Side wall of a wheeled laser cabinet, 745 mm deep. y runs back from the front and z up from the floor.

It joins:
- the floor pan at z 80 to 83, whose edge is 192 mm from the cabinet's middle;
- corner posts and a shelf at z 470, whose outer faces are 203.5 mm from the middle. The shelf carries a 32 kg laser source, half of it on this wall;
- a rail above, with a level underside at z 693 from 191 to 205 mm out;
- a console that slopes back at 39° from z 664 at the front edge.

It also has to:
- let in air for a chiller whose intake spans y 162 to 582 and z 143 to 233, with at least 0.01 m² open and no gap that admits a finger;
- let a buzzer be heard at y 164, z 608.

Workshop dust and knocks. 300 a year.

Laser cutting and bending suit 300 a year and need no press tool. I take 1.5 mm DC01, welded to its neighbours and powder coated. The shelf puts only 16 kg, or 157 N, on its welds.

Two bends run along the sheet. Below z 135 the wall leans in by 12° to meet the narrower floor pan. At the top it turns in 45° over 7 mm, so its edge lands in the middle of the rail's underside, with metal on both sides for the weld. Both bends also stiffen a large flat sheet.

The louvres are 84 slots, 4.5 mm wide, in seven groups of six rows from z 160 up. They give 0.0117 m² in all and lie within the intake's height, though the end groups stand beyond its ends. For the buzzer there are seven 2.5 mm holes. The front edge follows the console's slope all the way up: the bevel starts 25.6 mm back, at z 684.8, and is cut along the slope too, up to its top edge 35.8 mm back. A bevel that started only where the rail begins, 39.5 mm back, would leave a three-cornered hole under the console, 14 mm long and 11 mm high, which lets in dust. The weld fills the corner left in front of the rail, 3.7 mm long and 3 mm high.

The model, in CadQuery:

```python
"""Right side."""

import math
import cadquery as cq


def angles(count, start=0):
    return [start + k * 360 / count for k in range(count)]


def polar(radius, angle):
    return radius * math.cos(math.radians(angle)), radius * math.sin(math.radians(angle))


def circle_of(pcd, count, start=0):
    return [polar(pcd / 2, a) for a in angles(count, start)]


CABINET = dict(wide=410, long=745, floor=80, door_top=662, seam=720, top=786, t=1.5, lid_r=34, slope=39, skirt=135)
SHEET_R = 1.5  # inside radius of a brake bend
RAIL = dict(z=693, bevel=7, flange=14)  # between side and lid; the side's top edge is bent in to meet its flange
BUZZER = dict(at=(164, 608), pcd=28, count=6, hole=2.5)  # sound holes in the right side
VENTS = dict(y=80, pitch=89, groups=7, z=160, rise=12.6, rows=6, long=54, short=10, gap=8, wide=4.5)
SIDE_X = CABINET["wide"] / 2
SKIRT_LEAN = 12


def slope_y(z):
    """Where the console's underside passes the height z."""
    return (z - CABINET["door_top"] - 2) / math.tan(math.radians(CABINET["slope"]))


def folded(path, t, radius, long):
    """A folded sheet, long in y: path is the outer face of its section, which turns left at each bend."""
    ways = [(cq.Vector(*b) - cq.Vector(*a)).normalized() for a, b in zip(path, path[1:])]
    lefts = [cq.Vector(-w.y, w.x) for w in ways]
    shifts = [lefts[0], *[(a + b) * (1 / (1 + a.dot(b))) for a, b in zip(lefts, lefts[1:])], lefts[-1]]
    inside = [(x + shift.x * t, z + shift.y * t) for (x, z), shift in zip(path, shifts)]
    sheet = cq.Workplane("XZ").polyline([*path, *reversed(inside)]).close().extrude(-long)
    for corners, r in ((path[1:-1], radius + t), (inside[1:-1], radius)):
        for x, z in corners:
            sheet = sheet.edges("|Y").edges(cq.selectors.NearestToPointSelector((x, long / 2, z))).fillet(r)
    return sheet


def side_path():
    c = CABINET
    return [
        (SIDE_X - (c["skirt"] - c["floor"]) * math.tan(math.radians(SKIRT_LEAN)), c["floor"]),
        (SIDE_X, c["skirt"]),
        (SIDE_X, RAIL["z"] - RAIL["bevel"]),
        (SIDE_X - RAIL["bevel"], RAIL["z"]),
    ]


def vent_slots(start, long):
    v = VENTS
    return [
        (v["y"] + k * v["pitch"] + start + long / 2, v["z"] + row * v["rise"])
        for k in range(v["groups"])
        for row in range(v["rows"])
    ]


def side_front():
    """The line of the console's underside, as y and z; it cuts the side and its bevel alike."""
    return [(0, CABINET["door_top"] + 2), (slope_y(CABINET["seam"]), CABINET["seam"])]


def buzzer_holes():
    y, z = BUZZER["at"]
    return [(y + u, z + v) for u, v in [(0, 0), *circle_of(BUZZER["pcd"], BUZZER["count"], 90)]]


def on_side():
    return cq.Workplane("YZ", origin=(SIDE_X, 0, 0))


def side_panel():
    c, v = CABINET, VENTS
    depth = 2 * RAIL["bevel"]
    side = folded(side_path(), c["t"], SHEET_R, c["long"])
    side = side.cut(on_side().polyline([*side_front(), (0, c["seam"])]).close().extrude(-depth))
    for start, long in ((0, v["long"]), (v["long"] + v["gap"], v["short"])):
        side = side.cut(on_side().pushPoints(vent_slots(start, long)).slot2D(long, v["wide"]).extrude(-depth))
    return side


result = side_panel().cut(on_side().pushPoints(buzzer_holes()).circle(BUZZER["hole"] / 2).extrude(-CABINET["t"]))
```
